Each actuator has a flex circuit that rolls in a loop millions of times. At both ends of the loop it must be held so that it never moves at its connectors. Design the piece that presses it down; the same one serves both ends, so we need 600 a year.

The flex is 8 mm wide, with a stiffened land 7 mm long and 0.3 mm thick. It lies on a flat metal face. Centred on the land are two M1.6 threads, 3.6 mm apart along the flex, for screws 4 mm long with heads 1.3 mm high. The copper tracks run outside the screws. At one end a motor plate passes 3.5 mm from the metal face. The pull on the flex stays under 1 N.

A plain plate does this: 7 x 8 mm, the size of the land, so it presses over the full width and its edges end where the stiffening ends.

It is laser cut from 1 mm stainless steel, which needs no coating. The stack of land, plate and screw head is 0.3 + 1 + 1.3 = 2.6 mm, 0.9 mm short of the motor plate, and 2.7 mm of screw is left for the thread.

The danger is a sharp edge where the flex begins to bend. The corners have a 0.5 mm radius, and the plates are tumbled until no burr is left. The two holes are 1.8 mm, free for M1.6. Both faces are alike, so it cannot be fitted wrongly.

CAD program (CadQuery, mm):

```python
"""Flex clamp."""

import cadquery as cq

M16_CLEAR = 1.8
FLEX_W = 8
CLAMP_L = 7
CLAMP_T = 1
CLAMP_HOLES = [(-1.8, 0), (1.8, 0)]

result = (
    cq.Workplane("XY")
    .box(CLAMP_L, FLEX_W, CLAMP_T, centered=(True, True, False))
    .edges("|Z")
    .fillet(0.5)
    .faces(">Z")
    .workplane(origin=(0, 0, CLAMP_T))
    .pushPoints(CLAMP_HOLES)
    .hole(M16_CLEAR)
)
```
